- Two equal servo motors stand side by side on a robot's elbow, and each needs a pinion to drive a wheel for one wrist movement. 2,000 pinions a year.
- From either motor's face: 19 mm shaft, shoulder at 23, end at 58, M5 thread in the end, 6 mm key from 25 to 39.
- Both wheels have 57 teeth of module 2, on a shared axis 80 mm from each shaft.
- The first wheel's teeth lie from 23 to 37, the second's from 46 to 60.
- Each motor is withdrawn with its pinion through a 110 mm opening.
- Torque: 5.4 N m continuous, 13 N m peak, reversing.
- Speed: up to 4,910 rpm, in oil.

The two wheels lie at different depths, which would normally mean two pinions. One does both if it can be turned round: 14 mm of teeth at one end of a 36 mm long piece, and a plain 32 mm hub at the other.

Against the motor's shoulder one way, its teeth lie from 23 to 37 mm. Reversed, they lie from 45 to 59, which meets the second wheel over 13 mm; they come out through the first wheel's teeth, once aligned. The keyway runs right through, so the key bears fully either way.

An 80 mm centre distance leaves 23 teeth of module 2. Between tooth roots and keyway there are 8 mm of metal, and 3.3 mm in the hub, at the keyway's corners.

The piece ends 1 mm beyond the shaft, so a washer and M5 screw clamp it against the shoulder.

At 11.8 m/s the teeth need hard and true flanks. The pinion is turned and hobbed from 16MnCr5 with stock left on the flanks, case-hardened, and ground in the bore. Hardening warps the teeth, so their flanks are then honed to grade 6; the program draws them finished.

The part in CadQuery (millimetres):

```python
"""Wrist pinion. z starts at its toothed end, which stands 23 mm from the motor's face, or 59 mm when the piece is reversed."""

import math
import cadquery as cq

EDGE = 0.4  # chamfer on turned and cut edges
KEYWAY = 6, 2.8  # width, depth in the hub
BACKLASH = 0.05  # off each finished tooth, so 0.1 in a mesh
MODULE, COUNT, TEETH_END = 2, 23, 14
HUB, BORE, LENGTH = 32, 19, 36


def polar(radius, angle):
    return radius * math.cos(math.radians(angle)), radius * math.sin(math.radians(angle))


def flank(m, count):
    """(radius, angle from the middle of the gap) up one hobbed flank: the trochoid of the hob's tip, then the involute."""
    r, pressure = m * count / 2, math.radians(20)
    tip, half = 0.25 * m, math.pi * m / 4 + BACKLASH / 2
    cuts = [(half - m * math.tan(pressure) - tip / math.cos(pressure) + tip * math.cos(a), m + tip * math.sin(a), a) for a in map(math.radians, (90, 60, 42, 30, 23))]
    line = [(math.hypot(v / math.tan(a), r - v), math.atan2(v / math.tan(a), r - v) + (u - v / math.tan(a)) / r) for u, v, a in cuts]
    low, involute = max(line[-1][0] + 0.25 * m, r * math.cos(pressure) + 0.1 * m), lambda a: math.tan(a) - a
    for k in range(6):
        radius = low + (r + m - low) * k / 5
        line.append((radius, half / r + involute(math.acos(r * math.cos(pressure) / radius)) - involute(pressure)))
    return [(radius, math.degrees(angle)) for radius, angle in line]


def hob(module, count, height):
    side, step = flank(module, count), 360 / count
    rim = cq.Workplane("XY")
    for k in range(count):
        up = [polar(r, k * step + a) for r, a in side]
        down = [polar(r, (k + 1) * step - a) for r, a in side[::-1]]
        rim = rim.spline(up).lineTo(*down[0]).spline(down).lineTo(*polar(side[0][0], (k + 1) * step + side[0][1]))
    return rim.close().extrude(height)


width, depth = KEYWAY
keyway = cq.Workplane("XY").box(BORE / 2 + depth, width, LENGTH, centered=(False, True, False))

result = (
    hob(MODULE, COUNT, TEETH_END)
    .union(cq.Workplane("XY").circle(HUB / 2).extrude(LENGTH))
    .faces(">Z").workplane(origin=(0, 0, LENGTH)).hole(BORE)
    .faces("<Z or >Z").edges("%CIRCLE").chamfer(EDGE)
    .cut(keyway)
)
```
